- Stops a sliding robot head from tipping off its track, and ends its travel both ways.
- Datum: the underside of the beam that moves with the head. The beam is 10 mm wide, with M3 bolt positions every 10 mm along its centre line; the piece's middle lies midway between two of them.
- The fixed track runs parallel. Its underside is level with the datum and consists of two edges 1 mm wide, 6 to 7 mm and 13 to 14 mm to one side of the beam's centre line, with an open channel between them.
- Two fixed posts stand under the track, 10 mm to that side and 75 mm apart. They are hexagons, 5.5 mm across flats, with corners facing along the track.
- Travel between the posts: 35 mm.
- The floor is 6.1 mm below the datum. Bolt heads are 1.65 mm high.
- Load: 11 N against a post when the motor stalls.
- Runs dry.
- 10,000 a year.

One flat piece can do both jobs if it reaches under the track between the posts. The keeper is a 10 × 38 mm plate bolted under the beam, with a tongue that extends 12.5 mm from the centre line, past the posts' middle.

The posts' facing corners are 75 − 6.35 = 68.65 mm apart. Taking off 35 mm of travel leaves a tongue 33.65 mm long, and its ends are the stops.

The plate is 2 mm thick and the tongue 1.7 mm, which gives 0.3 mm of play under the track's near edge, the only one it reaches. With its bolt heads the piece hangs 3.65 mm down, clear of the floor. The two bolts are 30 mm apart, so 11 N at a 10 mm offset loads each with 5.5 N along the track and 3.7 N across it, 6.6 N together.

Acetal slides dry on the track. The shape needs only a two-plate mould, with the gate on the thick outer edge, away from the sliding face.

The part in FreeCAD (millimetres):

```python
"""Keeper. Its lower face lies on z = 0 and the beam's underside, the datum, on z = 2; y runs along the track, which lies to -x."""

import math
import FreeCAD as App
import Part
from FreeCAD import Vector

HOLE = 3.2  # clears M3, ISO 273 fine
BEAM = 10  # H section, square overall
STRIP_CORNER = 1
STROKE = 35
SPACER_AF = 5.5
LIFT_PLAY = 0.3
POST_Y = (-40, 35)  # the two posts, along the track; only their distance counts here
KEEPER_T, KEEPER_REACH, KEEPER_BOLT, KEEPER_L = 2, 12.5, 15, 38
KEEPER_TONGUE = POST_Y[1] - POST_Y[0] - SPACER_AF / math.cos(math.radians(30)) - STROKE  # runs from post to post


def rounded_plate(x, width, length, thickness):
    """Plate from x towards +x, centred on y = 0, with its upright edges rounded."""
    plate = Part.makeBox(width, length, thickness, Vector(x, -length / 2, 0))
    upright = [e for e in plate.Edges if e.BoundBox.ZLength > thickness / 2]
    return plate.makeFillet(STRIP_CORNER, upright)


keeper = rounded_plate(-BEAM / 2, BEAM, KEEPER_L, KEEPER_T)
tongue = rounded_plate(-KEEPER_REACH, KEEPER_REACH, KEEPER_TONGUE, KEEPER_T - LIFT_PLAY)  # the tongue, under the track
keeper = keeper.fuse(tongue).removeSplitter()
for y in (-KEEPER_BOLT, KEEPER_BOLT):
    keeper = keeper.cut(Part.makeCylinder(HOLE / 2, KEEPER_T + 2, Vector(0, y, -1)))

result = keeper
Part.show(result)
```
